A model crane's outrigger beam, about 13 g with its jack, must stay in its box when the model is picked up and tilted, yet slide out under a finger's pull. A spring in the beam's underside should press it against the box's roof with about 4 N; its pocket is 16.4 mm long, 2.6 mm wide and 0.8 mm deep, and the box's flat floor lies 0.3 mm below the beam. The spring travels with the beam, rubs dry on painted zinc, and may be pressed until the beam touches the floor. With four beams a model, 40,000 are needed a year.

The spring has 1.1 mm of height to work in, so a leaf fits where a coil would not. It is stainless 301 strip, 0.25 mm thick, sheared from strip of its own 2.4 mm width and bent once.

The leaf is 16 mm long. Its two ends bear on the pocket's roof and its rounded crown rubs on the floor, so no sheared edge scrapes the paint. The pocket's ends carry it along with the beam.

As a beam on two supports its rate is 48 x 193,000 x 0.0031 / 16³ = 7 N/mm. It is bent 8 degrees further than it sits, which is 0.56 mm of deflection and gives 4 N. The bending stress is then 16 N mm / 0.025 mm³ = 640 MPa. With the beam pressed to the floor it rises to over 900 MPa, which calls for full-hard strip.

With friction on both floor and roof, the drag is at least 1 N, against a weight of 0.13 N.

CAD program (FreeCAD, mm):

```python
"""Beam spring. Its crown drags on the box's floor and holds the beam up against the roof"""

import math

import FreeCAD as App
import Part
from FreeCAD import Vector

LEAF_T, LEAF_R = 0.25, 1  # strip and bend radius of the friction leaves
LEAF_SOLE = LEAF_T / 2 - 0.04  # the leaves are drawn a little into the floors that they press on
BEAM_Z = 14
PLATE_TOP = BEAM_Z - 0.25
DRAG_W = 2.4
DRAG_L = 16
DRAG_POCKET = 0.8
DRAG = [(-DRAG_L / 2, DRAG_POCKET - LEAF_T / 2), (0, PLATE_TOP - BEAM_Z + LEAF_SOLE), (DRAG_L / 2, DRAG_POCKET - LEAF_T / 2)]

(x0, z0), (x1, z1), (x2, z2) = DRAG
radius = LEAF_R + LEAF_T / 2
slope = math.atan2(z2 - z1, x2 - x1)
bend_x = radius * math.sin(slope)  # the bend runs from -bend_x to bend_x
bend_z = z1 + bend_x * math.tan(slope)
crown_z = z1 + radius / math.cos(slope) - radius


def leaf_side(offset):
    """Points along the leaf, at an offset above its middle line"""
    dx, dz = offset * math.sin(slope), offset * math.cos(slope)
    return [
        Vector(x0 + dx, -DRAG_W / 2, z0 + dz),
        Vector(-bend_x + dx, -DRAG_W / 2, bend_z + dz),
        Vector(x1, -DRAG_W / 2, crown_z + offset),
        Vector(bend_x - dx, -DRAG_W / 2, bend_z + dz),
        Vector(x2 - dx, -DRAG_W / 2, z2 + dz),
    ]


low = leaf_side(-LEAF_T / 2)
top = leaf_side(LEAF_T / 2)
outline = [
    Part.LineSegment(low[0], low[1]),
    Part.Arc(low[1], low[2], low[3]),
    Part.LineSegment(low[3], low[4]),
    Part.LineSegment(low[4], top[4]),
    Part.LineSegment(top[4], top[3]),
    Part.Arc(top[3], top[2], top[1]),
    Part.LineSegment(top[1], top[0]),
    Part.LineSegment(top[0], low[0]),
]
profile = Part.Face(Part.Wire([curve.toShape() for curve in outline]))
leaf = profile.extrude(Vector(0, DRAG_W, 0))

result = leaf
Part.show(result)
```
